This plate closes the front of a small servo motor round its turning shaft and carries the shaft seal. Stations count from the flange face, positive into the motor.

- Shaft: Ø15, up to 5,000 rpm.
- Lip seal 15 × 24 × 5, lying from −1 to 4, true to the shaft.
- Front bracket: a recess Ø48 with its floor at 1.5, then a bore Ø27.4, true to the shaft, that ends at 3.5.
- O-ring 36 × 1 in a rebate of the bracket, Ø38 and 0.8 deep below the recess floor.
- Three M2 threads in that floor, on Ø42.5 at 90°, 210° and 330°.
- Nothing may stand forward of −3, where the mounting pilot ends. A spring washer with a Ø28 bore lies from 3.5 to 5.5, where the bearing begins.
- Oil splashes the front.
- 20,000 a year.

The seal is 5 mm deep, but the recess holds only a thin plate. So I keep the plate 1.5 mm thick and let its middle rise as a Ø37 dome to −2.5, half a millimetre short of the limit. A boss behind it reaches back to 4.

It is die-cast in A380, with a hollow between dome and boss that keeps the walls even. The boss is turned to Ø27.36 and centres the plate in the Ø27.4 bore. The Ø24 seal seat and the flat back are cut in the same chucking, so the lip runs true. That back squeezes the O-ring from 1 to 0.8 mm.

In front of the seal 1.3 mm of wall remains, with a Ø15.6 opening that clears the shaft by 0.3 mm. Three Ø2.4 holes take the screws. Paint protects the face from the oil.

The model, in CadQuery:

```python
"""Seal plate."""

from math import radians, tan
import cadquery as cq

SLIP = 0.02
LEAD_IN = 0.3
STOCK = 0.5
CAST_R = 0.6
PIN_DRAFT = 3.5
CLEARANCE = {2: 2.4, 2.5: 2.9, 3: 3.4}  # ISO 273, medium
WALL_BORE = 27.4
PLATE_T, PLATE_D, DOME_D, DOME_H, DOME_R, DOME_RING_D, DOME_STEP, PLATE_BORE = 1.5, 47.7, 37, 2.5, 2, 29, 0.2, 15.6
PLATE_SCREW = 2
PLATE_CIRCLE = 42.5
PLATE_START = 90
SEAL_D = 24
SEAL_W = 5
SEAL_AT = -1


def slope(degrees):
    return tan(radians(degrees))


PLATE_PILOT_R = WALL_BORE / 2 - SLIP
PLATE_BACK = [(PLATE_PILOT_R - LEAD_IN, SEAL_AT + SEAL_W), (PLATE_PILOT_R, SEAL_AT + SEAL_W - LEAD_IN), (PLATE_PILOT_R, PLATE_T), (PLATE_D / 2 + 3, PLATE_T)]
PLATE_INSIDE = [(SEAL_D / 2 + LEAD_IN, SEAL_AT + SEAL_W), (SEAL_D / 2, SEAL_AT + SEAL_W - 0.8), (SEAL_D / 2, SEAL_AT), (PLATE_BORE / 2, SEAL_AT), (PLATE_BORE / 2, -DOME_H - STOCK)]


def turned(points):
    """A half section through the axis, revolved."""
    return cq.Workplane("XZ").polyline(points).close().revolve(360, (0, 0), (0, 1))


def beyond(contour, z):
    """What a facing cut takes: all between the contour and the level z."""
    return turned([*contour, (contour[-1][0], z), (contour[0][0], z)])


def within(contour):
    """What a boring cut takes: all between the contour and the axis."""
    return turned([(0, contour[0][1]), *contour, (0, contour[-1][1])])


def is_cast_corner(edge):
    """The corners of the hollow's floor, and the foot of the dome."""
    if edge.geomType() != "CIRCLE":
        return False
    z = edge.Center().z
    at_floor = abs(z - (SEAL_AT + LEAD_IN)) < 0.001
    at_dome = abs(z) < 0.001 and edge.radius() < DOME_D / 2 + 0.001
    return at_floor or at_dome


def cast_seal_plate():
    rear = SEAL_AT + SEAL_W
    part = within([
        (PLATE_D / 2, PLATE_T + STOCK),
        (PLATE_D / 2 - (PLATE_T + STOCK) * slope(PIN_DRAFT), 0),
        (DOME_D / 2, 0),
        (DOME_D / 2 - DOME_H * slope(2 * PIN_DRAFT), -DOME_H),
    ])
    part = part.faces("<Z").edges().fillet(DOME_R)
    part = part.cut(within([(DOME_RING_D / 2 + DOME_STEP, -DOME_H), (DOME_RING_D / 2, DOME_STEP - DOME_H)]))
    # hollow back with the seal's boss
    part = part.cut(within([(DOME_D / 2 - PLATE_T, PLATE_T + STOCK), (DOME_D / 2 - PLATE_T - 1, SEAL_AT + LEAD_IN)]))
    part = part.union(within([(PLATE_PILOT_R + LEAD_IN + SEAL_W * slope(PIN_DRAFT), SEAL_AT), (PLATE_PILOT_R + LEAD_IN, rear)]))
    return part.edges().filter(is_cast_corner).fillet(CAST_R)


screw_holes = (
    cq.Workplane("XY")
    .polarArray(PLATE_CIRCLE / 2, PLATE_START, 360, 3)
    .circle(CLEARANCE[PLATE_SCREW] / 2)
    .extrude(PLATE_T)
)

result = (
    cast_seal_plate()
    .cut(within(PLATE_INSIDE))
    .cut(beyond(PLATE_BACK, SEAL_W))
    .cut(screw_holes)
)
```
